- The job: close a quadcopter's body and carry battery and payload, 35 N, on two pads 60 x 23 mm at y = ±40.
- Datum: frame centre, nose toward -y, mm.
- M3 standoffs below at (±20, -96), (±21, 116), (±11, 135).
- Arm roots on the 45° diagonals: M3 at radius 51; 4 mm dowels with M3 screws inside at 63 and 104.5; 2.3 mm pegs at 71, 8 to each side.
- Camera plates, 2 mm thick, at x = ±12.5: a 5 mm tab at y = -76, and a horn from y = -92 to -87 that rises through this deck.
- Landing gear screws in the deck below at (±14.5, ±57) must be reachable with a 2 mm hex key.
- 20 mm battery straps; a 16 x 8 mm battery plug passes down at the tail.
- Outdoor use; 3,000 yearly.

Half the deck load, 17.5 N, sits on a pad between two posts 72 mm apart. A 23 mm strip of 2 mm sheet then sees about 12 MPa, which phenolic laminate carries easily at low weight. I drill and rout it, as the shape is all outline and holes.

The strips under the pads stay solid; the windows lie between and behind them. Strap slots are 24 x 3.5 mm, at x = ±34. A 24 mm wide window at the tail passes the battery plug.

The holes over the landing gear screws are 3.2 mm. A 2 mm hex key is 2.3 mm across its corners, so it reaches down with the deck in place. The dowel holes are 4.1 mm, a close fit, because the dowels bring the arms' push and pull into the plate.

Each camera horn enters a 2.2 mm notch that is open to the nose. A 7.5 mm slot runs back from the nose between them.

The part in build123d (millimetres):

```python
"""Top plate."""

import math
from build123d import *

m3_clear = 3.2
plate_t = 2
arm_angles = (45, 135, 225, 315)
post_r = 51
block_screw_r = 63
collar_screw_r = 104.5
peg_r = 71
peg_v = 8
peg_hole = 2.5
dowel_hole = 4.1
corner_r = 1.5
waist_x, crotch_y, spine_x = 51.5, 69, 27.5
ear_r, ear_v, shoulder_r, shoulder_v = 112, 12, 81, 15
nose_y, lobe_y, lobe_r = -92, -102, 5
taper_y, horn_x, horn_y, tail_x, tail_y = 112, 18, 143, 13, 139
nose_post, mid_post, tail_post = (20, -96), (21, 116), (11, 135)
side_hole = (47, 16)
lead_slot_x, lead_bar_x, lead_bar_y = 3.75, 11, (-70, -61)
strap_x, strap_slot = 34, (24, 3.5)  # for 20 mm webbing; the two straps go on with the battery, through these slots or side by side round the waist
side_window = [(11, -10.5), (17, -10.5), (20, -7), (20, 7), (17, 10.5), (11, 10.5)]
arrow_window = [(0, 11.5), (8.5, 19), (11, 26.5), (-11, 26.5), (-8.5, 19)]
tail_window_at, tail_window = (13, 82), (10, 28)
plug_window = [(-12, 107), (12, 107), (12, 117), (8, 122), (-8, 122), (-12, 117)]
cheek_x, tab_play = 12.5, 0.1
horn_back = -87
upper_tabs = (-76,)
tab_w = 5
tab_slot = (tab_w - 0.7, plate_t + 2 * tab_play)
lobe_x = cheek_x + tab_slot[1] / 2
arch_y = 57
arch_screw_x = 14.5


def polar(r, angle, centre=(0, 0)):
    return centre[0] + r * math.cos(math.radians(angle)), centre[1] + r * math.sin(math.radians(angle))


def on_ear(r, v, way=1):
    """A point of the rear (way 1) or front (way -1) ear on the +x side; v counts toward the body's side."""
    return (r + v) / math.sqrt(2), way * (r - v) / math.sqrt(2)


def both_sides(*points):
    return [(side * x, y) for x, y in points for side in (1, -1)]


def four_ways(*points):
    return both_sides(*[(x, way * y) for x, y in points for way in (1, -1)])


def rounded_polygon(points, radius):
    """A face through the points; a third number on a point is that corner's own radius, 0 for sharp."""
    with BuildSketch(mode=Mode.PRIVATE) as shape:
        Polygon(*[p[:2] for p in points], align=None)
        for x, y, *own in points:
            if r := own[0] if own else radius:
                fillet(shape.vertices().sort_by_distance((x, y, 0))[0], r)
    face = shape.sketch.face()
    return face if face.normal_at().Z > 0 else -face


long_posts = both_sides(nose_post, mid_post, tail_post)
short_posts = [polar(post_r, a) for a in arm_angles]
arm_screws = [polar(r, a) for r in (block_screw_r, collar_screw_r) for a in arm_angles]
arch_screws = four_ways((arch_screw_x, arch_y))


def plate_outline(nose):
    """The plate's outline; nose is the +x half of its front, from the middle to the standoff's lobe."""
    root_r = waist_x * math.sqrt(2) - shoulder_v
    crotch_r = crotch_y * math.sqrt(2) - ear_v
    ear = [(crotch_r, -ear_v, 4), (ear_r, -ear_v, corner_r), (ear_r, ear_v, corner_r), (shoulder_r + 3, ear_v, 3), (shoulder_r, shoulder_v, 3), (root_r, shoulder_v, 4)]
    half = [*nose, (lobe_x, lobe_y, lobe_r), (spine_x, lobe_y, lobe_r + 2), (spine_x, -crotch_y, 3),
            *[(*on_ear(r, v, -1), k) for r, v, k in ear], *[(*on_ear(r, v), k) for r, v, k in ear[::-1]],
            (spine_x, crotch_y, 3), (spine_x, taper_y, 20), (horn_x, horn_y, corner_r), (tail_x, tail_y, 2)]
    return rounded_polygon(half + [(-x, *rest) for x, *rest in half[::-1]], corner_r)


front, back = lead_bar_y
notch_x, notch_y = lobe_x - tab_slot[1], horn_back + 0.8
nose = [(lead_bar_x, back, 4), (lead_bar_x, front, 2), (lead_slot_x, front, 1), (lead_slot_x, nose_y, 3), (notch_x, nose_y, 0.5), (notch_x, notch_y, 1.05), (lobe_x, notch_y, 1.05)]
with BuildPart() as plate:
    with BuildSketch():
        add(plate_outline(nose))
        with Locations(*long_posts, *short_posts, *arch_screws, *four_ways(side_hole)):
            Circle(m3_clear / 2, mode=Mode.SUBTRACT)
        with Locations(*arm_screws):
            Circle(dowel_hole / 2, mode=Mode.SUBTRACT)
        with Locations(*four_ways(on_ear(peg_r, peg_v), on_ear(peg_r, -peg_v))):
            Circle(peg_hole / 2, mode=Mode.SUBTRACT)
        with Locations(*both_sides(*[(cheek_x, y) for y in upper_tabs])):
            SlotCenterToCenter(*tab_slot, rotation=90, mode=Mode.SUBTRACT)
        with Locations(*both_sides((strap_x, 0))):
            SlotOverall(*strap_slot, rotation=90, mode=Mode.SUBTRACT)
        with PolarLocations(0, 2):
            add(rounded_polygon(side_window, corner_r), mode=Mode.SUBTRACT)
            add(rounded_polygon(arrow_window, corner_r), mode=Mode.SUBTRACT)
        with Locations(*both_sides(tail_window_at)):
            RectangleRounded(*tail_window, corner_r, mode=Mode.SUBTRACT)
        add(rounded_polygon(plug_window, corner_r), mode=Mode.SUBTRACT)
    extrude(amount=plate_t)

result = plate.part
```
